This fitting hinges a small camera mast on a boat's deck and leads its cable below.

Datum: centre of a 22 mm deck hole, at the fitting's seat; y forward, z up.
- Mast end: 24 mm round, 17 mm wide between flats that stop 33.5 mm up from the pivot, with a 0.5 mm shim each side, rounded to 12 mm radius about the pivot. Pivot at z = 15.2, on two 6 mm dowels that leave the middle 8 mm free.
- Mast at work leans 45° aft; it folds forward by 120°. Both ends need a stop.
- A removable 5 mm pin locks it at work, 24 mm along the mast from the pivot and 4.5 mm to its lower side.
- Below deck: M4 threads at x = ±19.5, y = -17 and 15.
- Cable: 6 mm, bent no tighter than 24 mm, through a watertight M12 × 1.5 gland with 8 mm of thread.
- Push of 60 N square to the mast, aft and down, 430 mm up it.
- Salt water. 60 a year.

The push gives 60 × 0.43 = 26 N m. A pin alone would take that 24 mm from the pivot, about 1.1 kN in holes with 0.1 mm of play, and the mast would drop aft whenever the pin is out. So the mast's end lies on solid metal instead. Two sloping pockets have floors 12 mm from the pivot, one for work and one for the folded mast. The working floor reaches about 26 mm from the pivot, so its edge carries about 1 kN. The lock pin only stops folding.

The pockets are 18.2 mm wide and leave lugs of 4.9 mm, which hold the pressed dowels. The lugs rise to 36 mm aft, round the pin's hole, and fall to 9 mm in front.

A 21.7 mm boss locates the foot in the deck hole. It holds the gland 16 mm down, and the 16 mm well above it gives the cable 23 mm to bend under the pivot.

At 60 a year it is milled from 6061-T6, with 5.5 mm corners in the pockets for the cutter, and anodised against salt.

The part in CadQuery (millimetres):

```python
"""Mast foot. A base with two lugs and their sloping cheeks; the boss beneath locates it in the deck and takes the lead's gland."""

import math
import cadquery as cq

DECK_Z = 329
SHIM_T = 0.5
THIN_GAP = 0.8
FITTING_THREAD = (12, 1.5)
GLAND_L = 8  # of its thread
RAKE, FOLD = 45, 120
PIVOT_Z = 345
PIVOT_D = 6
PIVOT_PRESS = 0.02
PIN_D = 5
PIN_AT = (-4.5, 24)
PIN_PLAY = 0.1
FOOT_W, FOOT_AFT, FOOT_FORE, FOOT_T, FOOT_R, CHEEK = 50, -27, 21, 5, 6, 6
LUG_X, LUG_SIDE = 14, [(FOOT_AFT, 0, 0), (FOOT_FORE, 0, 0), (FOOT_FORE, 9, 4), (-15, 36, 8), (FOOT_AFT, 36, 6)]  # y, z, corner radius; the lugs rise aft, for the stop and the lock pin
FOOT_HOLES, SPOT_R = [(x, y) for x in (-19.5, 19.5) for y in (-17, 15)], 5
STOP_FROM, STOP_R = -9, 5.5  # the knuckle lies on the floor of one pocket at work and of the other when folded
BOSS_D = 21.7
BOSS_L = 16
FOOT_WELL = 16
FOOT_Z = DECK_Z + THIN_GAP
KNUCKLE_D = 24
KNUCKLE_W = 17
LUG_GAP = KNUCKLE_W + 2 * (SHIM_T + 0.1)
CLEAR = {2.5: 2.9, 3: 3.4, 4: 4.5}


def mirrored(half):
    """A whole outline from its starboard half."""
    return [*half, *[(-x, y) for x, y in reversed(half)]]


def outline(corners):
    """A polygon of (x, y, corner radius)."""
    points = [c[:2] for c in corners]
    sketch = cq.Sketch().polygon([*points, points[0]])
    for x, y, radius in corners:
        if radius:
            sketch = sketch.vertices(cq.selectors.NearestToPointSelector((x, y, 0))).fillet(radius).reset()
    return sketch


PIVOT_H, STOP_LEANS = PIVOT_Z - FOOT_Z, (RAKE, RAKE - FOLD)
rake = math.radians(RAKE)
PIN_Y = PIN_AT[0] * math.cos(rake) - PIN_AT[1] * math.sin(rake)
PIN_H = PIVOT_H + PIN_AT[0] * math.sin(rake) + PIN_AT[1] * math.cos(rake)
FOOT_MIDDLE = (0, (FOOT_AFT + FOOT_FORE) / 2)

half = [(FOOT_W / 2, 0), (FOOT_W / 2, FOOT_T), (LUG_X + 0.5 + CHEEK, FOOT_T), (LUG_X + 0.5, FOOT_T + CHEEK), (LUG_X, FOOT_T + CHEEK), (LUG_X, FOOT_W)]
foot = (
    cq.Workplane("XY")
    .center(*FOOT_MIDDLE)
    .rect(FOOT_W, FOOT_FORE - FOOT_AFT)
    .extrude(FOOT_W)
    .edges("|Z")
    .fillet(FOOT_R)
    .intersect(cq.Workplane("YZ").placeSketch(outline(LUG_SIDE)).extrude(FOOT_W, both=True))
    .intersect(cq.Workplane("XZ").polyline(mirrored(half)).close().extrude(FOOT_W, both=True))
)

# flats for the screws
flats = (
    cq.Workplane("XY", origin=(0, 0, FOOT_T))
    .pushPoints([(math.copysign(LUG_X + 2 * SPOT_R, x), y + math.copysign(SPOT_R, y)) for x, y in FOOT_HOLES])
    .rect(4 * SPOT_R, 4 * SPOT_R)
    .extrude(CHEEK)
    .edges("|Z")
    .fillet(SPOT_R)
)
foot = foot.cut(flats)

boss = cq.Workplane("XY").circle(BOSS_D / 2).extrude(-BOSS_L).faces("<Z").chamfer(0.5)
foot = foot.union(boss)

for lean, side in zip(STOP_LEANS, (1, -1)):
    pocket = (
        cq.Workplane("XY", origin=(0, STOP_FROM + FOOT_W, side * KNUCKLE_D / 2))
        .rect(LUG_GAP, 2 * FOOT_W)
        .extrude(-side * FOOT_W)
        .edges("|Z")
        .fillet(STOP_R)
        .rotate((0, 0, 0), (1, 0, 0), lean + 90)
        .translate((0, 0, PIVOT_H))
    )
    foot = foot.cut(pocket)

for diameter, place in ((PIVOT_D - PIVOT_PRESS, (0, PIVOT_H)), (PIN_D + PIN_PLAY, (PIN_Y, PIN_H))):
    foot = foot.cut(cq.Workplane("YZ").pushPoints([place]).circle(diameter / 2).extrude(FOOT_W, both=True))
foot = foot.cut(cq.Workplane("XY").pushPoints(FOOT_HOLES).circle(CLEAR[4] / 2).extrude(FOOT_T))

well = cq.Workplane("XY", origin=(0, 0, GLAND_L - BOSS_L))
foot = foot.cut(well.circle(FOOT_WELL / 2).extrude(FOOT_W))
foot = foot.cut(well.circle(FITTING_THREAD[0] / 2).extrude(-GLAND_L))  # M12 x 1.5

result = foot
```
